- Joins a farm quadcopter's right side beam, rear cross member and rear landing leg, and passes on the rotor arm's load.
- Datum: centre of the cross member's end face; x aft, y outboard, z up.
- Cross member: 70 × 60 mm, aft side tilted up 10.5°. M8 threads at ±25 and ±18 mm in its own axes; the forward two have 10.1 mm locating seats. The arm's hinge block bolts on over them, and has the same two seats.
- Beam: outer face at y = 0, 70 mm high, falling 15° aft. M5 threads at (x, z) = (-96, 60), (-111, 4), (-56, 49), (-71, -7). 6 mm dowels at (-76.0, 54.6), (-91.0, -1.4).
- Leg: 28 mm tube ending at (15, 13, -66), running down and 34° aft, splayed 7.5° outward; 6.2 mm cross hole 22 mm from its end.
- Loads: 470 N lift at x = 498, y = 674; 650 N up the leg.
- Outdoors, fertilizer dust. 20,000 a year.

Lift acts 498 + 83 = 581 mm behind the dowels, so the plate passes 273 N m into the beam. Over the dowels' 58 mm that is 4.7 kN each. On a 5 mm plate, with 4.4 mm bearing, the holes see 4,700 / (6 × 4.4) = 178 MPa. Aluminium 6061-T6 yields at 276, so I use it, drop forged and anodised. Forging makes plate and leg socket in one piece.

The dowel holes are reamed to 6.1 mm, which leaves room for scatter in the dowels' spacing. At the cross member's two forward bolts, 9.98 mm holes hold pressed 10 mm sleeves, which stand out on both faces for its seats and the hinge block's.

The leg's axis lies close to the plate, so its boss stands out on both faces. It is bored 28.2 mm and grips 45 mm of tube, with a 6.2 mm cross hole. A sloping gusset leads the landing force from boss to plate. Draft is 3° on the plate's edge. As drawn, boss and gusset meet the plate in sharp inner corners, where metal folds over in the die and cracks can start. They need 4 mm radii before the die is cut.

The part in build123d (millimetres):

```python
"""Rear right corner, in the aircraft's axes: the brief's datum lies at (268, 205, 427). It is drawn as the left corner, then mirrored."""

import math
from collections import namedtuple
from functools import cache
from build123d import *

Bore = namedtuple("Bore", "at along d depth tap ream lead fine", defaults=(0, False, 0, 0))
PITCH = {3: 0.5, 4: 0.7, 5: 0.8, 6: 1, 8: 1.25, 10: 1.5}
UP = (0, 0, 1)
RIGHT = (0, 1, 0)
SIDES = (-1, 1)
FORGE_DRAFT = 3
PIN_PRESS = 0.02  # a dowel's hole is reamed so much under its size
PIN_PLAY = 0.1  # and a hole that slips over one of a pair of dowels so much over it
BEAM_Z, BEAM_SLOPE = 503, 15  # height at x = 0, and fall toward the tail
BEAM_OUT = 205
BEAM_H = 70
BEAM_BAND = 12
CROSS_BOLTS = [(u, w) for u in (-25, 25) for w in (-18, 18)]
CROSS_WAY = 25
WAY_D = 17
SLEEVE_DOWEL_D = 10
PLATE_T = 5
PLATE_OUT = BEAM_OUT + PLATE_T
FRONT_CORNER_SCREWS, REAR_CORNER_SCREWS = (-252,), (170, 212)  # along the beam
FRONT_DOWELS = [(-236, -1), (-178, 1)]
REAR_DOWELS = [(191, -1), (191, 1)]
DOWEL_D = 6
Arm = namedtuple("Arm", "x z sweep length fold roll")
FRONT, REAR = Arm(-303, 600, 31, 740, 114, 13), Arm(268, 427, 39, 805, 123, -4)
HINGE_LEAN = 10.5
SKID_D = 28
SKID_Y = 263
SKID_Z = 17
SKID_SPLAY = 7.5
SKID = [(-335, 532), (-441, 0), (-300, 0), (-220, 66), (224, 66), (304, 0), (431, 0), (431, 124), (283, 347)]  # corners of the landing gear's loop in x and z, from the front leg's end to the rear leg's
LEG_SEAT, LEG_BOLT, LEG_BOSS = 45, 22, 40
GUIDE_SCREWS = [(-215, 1), (-215, -1), (-165, -1)]


def level(z):
    return Plane.XY.offset(z)


def flank(y):
    """Sketches on it are in x and z; depth runs toward -y."""
    return Plane.XZ.offset(-y)


def spot(place, *point):
    return (place * Pos(*point)).position


def heading(place, way):
    return spot(place, *way) - place.position


def both_sides(half):
    return [*half, *((-p[0], *p[1:]) for p in reversed(half))]


def outline(points, r=0):
    """A polygon; a third number is that corner's own radius."""
    clockwise = sum(a[0] * b[1] - a[1] * b[0] for a, b in zip(points, [*points[1:], points[0]])) < 0
    with BuildSketch() as shape:
        Polygon(*[p[:2] for p in (points[::-1] if clockwise else points)], align=None)
        for p in points:
            if radius := p[2] if len(p) > 2 else r:
                fillet(shape.vertices().sort_by_distance((*p[:2], 0))[0], radius)
    return shape.sketch


def prism(sketch, plane, depth, draft=0, both=False):
    """The sketch extruded from the plane, narrowing by its draft."""
    with BuildPart() as solid:
        extrude(sketch, abs(depth), taper=draft)
        if both or depth < 0:
            mirror(about=Plane.XY, mode=Mode.ADD if both else Mode.REPLACE)
    return plane * solid.part


def pad(*how, **words):
    add(prism(*how, **words))


def cut(*solids):
    add(list(solids), mode=Mode.SUBTRACT)


def keep(solid):
    add(solid, mode=Mode.INTERSECT)


def turned(profile, at=(0, 0, 0), along=UP):
    """A profile of radii and heights, revolved."""
    with BuildPart() as solid:
        revolve(Plane.XZ * outline(profile), Axis.Z)
    return Plane(at, z_dir=along) * solid.part


def drill(bores):
    tools = []
    for bore in bores:
        r = (bore.d - (bore.fine or PITCH[bore.d]) if bore.tap else bore.d) / 2
        mouth = [(bore.d / 2, 0), (bore.d / 2, bore.tap), (r, bore.tap)] if bore.tap else [(r + bore.lead, 0), (r, bore.lead)] if bore.lead else [(r, 0)]
        tools.append(turned([(0, 0), *mouth, (r, bore.depth), (0, bore.depth + 0.6 * r)], bore.at, bore.along))
    cut(*tools)


def drilled(blank, bores):
    with BuildPart() as piece:
        add(blank)
        drill(bores)
    return piece.part


BEAM = Pos(0, 0, BEAM_Z) * Rot(0, BEAM_SLOPE, 0)
BAND = (BEAM_H - BEAM_BAND) / 2


def cross_place(arm):
    return Pos(arm.x, 0, arm.z) * Rot(0, -HINGE_LEAN, 0)


def side_view(place, u, w):
    p = spot(place, u, 0, w)
    return p.X, p.Z


def beam_z(x, above=0):
    """The height at x of a line that runs along the beam, so far above its middle."""
    slope = math.radians(BEAM_SLOPE)
    return BEAM_Z - x * math.tan(slope) + above / math.cos(slope)


def skid_place(side):
    return Pos(0, side * SKID_Y, SKID_Z) * Rot(side * SKID_SPLAY, 0, 0)


def on_leg(arm, drop):
    """In the loop's plane, so far down a leg from its end; z runs up the leg."""
    (x0, z0), (x1, z1) = SKID[:2] if arm is FRONT else SKID[:-3:-1]
    return Pos(x0, 0, z0) * Rot(0, math.degrees(math.atan2(x0 - x1, z0 - z1)), 0) * Pos(0, 0, -drop)


CORNER_SCREWS = [side_view(BEAM, s, band * BAND) for s in FRONT_CORNER_SCREWS + REAR_CORNER_SCREWS for band in SIDES]
DOWEL_SPOTS = [side_view(BEAM, s, band * BAND) for s, band in FRONT_DOWELS + REAR_DOWELS]
GUIDE_SPOTS = [(x, beam_z(x, band * BAND)) for x, band in GUIDE_SCREWS]


def dowelled(arm):
    """The two bolts on the side to which the arm folds."""
    return [(u, w) for u, w in CROSS_BOLTS if u * arm.x < 0]


@cache
def corner_forging(arm):
    """The left plate that ties beam, cross member and leg together."""
    cross, leg, top = cross_place(arm), skid_place(-1) * on_leg(arm, 0), BEAM_H / 2
    half = LEG_BOSS / 2 + 1
    if arm is FRONT:
        edge = [(cross, -37, -32), (cross, -37, 32), (cross, 37, 32), (cross, 37, -3), (BEAM, -262, top), (BEAM, -165, top), (BEAM, -145, -top), (BEAM, -275, -top), (leg, 15, -40), (leg, -15, -40)]
        gusset = [(leg, 0, -38), (leg, 26, -34), (leg, 52, 20), (leg, 0, 10)]
    else:
        edge = [(cross, 37, -32), (cross, 37, 32), (BEAM, 224, top), (BEAM, 158, top), (BEAM, 158, -top), (leg, -15, -42), (leg, 15, -42)]
        gusset = [(leg, 0, -40), (leg, 0, 14), (leg, -62, 66), (leg, -19, -32)]
    with BuildPart() as boss:
        pad(outline([side_view(leg, u, w) for u, w in ((-half, -LEG_SEAT), (half, -LEG_SEAT), (half, 15), (-half, 15))], 4), flank(-BEAM_OUT), 42, FORGE_DRAFT, both=True)
        keep(leg * prism(outline(both_sides([(13, -20, 6), (24, -13), (24, 20)])), level(-70), 110))
    with BuildPart() as piece:
        pad(outline([side_view(*p) for p in edge], 3), flank(-BEAM_OUT), PLATE_T, FORGE_DRAFT)
        pad(outline([side_view(*p) for p in gusset], 4), flank(-BEAM_OUT), 10, 14)
        add(boss.part)
    return piece.part


def corner_bores(arm):
    cross, leg = cross_place(arm), skid_place(-1) * on_leg(arm, 0)
    screws = CORNER_SCREWS[:2] + GUIDE_SPOTS if arm is FRONT else CORNER_SCREWS[2:]
    bores = [Bore((x, -PLATE_OUT, z), RIGHT, 5.5, PLATE_T + 1) for x, z in screws]
    bores += [Bore((x, -PLATE_OUT, z), RIGHT, DOWEL_D + PIN_PLAY, PLATE_T + 2, ream=True) for x, z in DOWEL_SPOTS if x * arm.x > 0]
    bores += [Bore(spot(cross, u, -PLATE_OUT, w), RIGHT, 8.5, PLATE_T + 1) for u, w in CROSS_BOLTS if (u, w) not in dowelled(arm)]
    bores += [Bore(spot(cross, u, -PLATE_OUT, w), RIGHT, SLEEVE_DOWEL_D - PIN_PRESS, PLATE_T + 2, ream=True, lead=0.4) for u, w in dowelled(arm)]
    bores += [Bore(spot(cross, CROSS_WAY, -PLATE_OUT, 0), RIGHT, WAY_D, PLATE_T + 1)] * (arm is FRONT)
    bores.append(Bore(spot(leg, 0, 0, -LEG_SEAT - 5), heading(leg, UP), SKID_D + 0.2, LEG_SEAT + 5))
    return bores + [Bore(spot(leg, 0, -LEG_BOSS / 2, -LEG_BOLT), heading(leg, RIGHT), 6.2, LEG_BOSS + 1)]


@cache
def make_rear_left_corner():
    return drilled(corner_forging(REAR), corner_bores(REAR))


piece = make_rear_left_corner()

with BuildPart() as twin:
    add(piece)
    mirror(about=Plane.XZ, mode=Mode.REPLACE)

result = twin.part
```
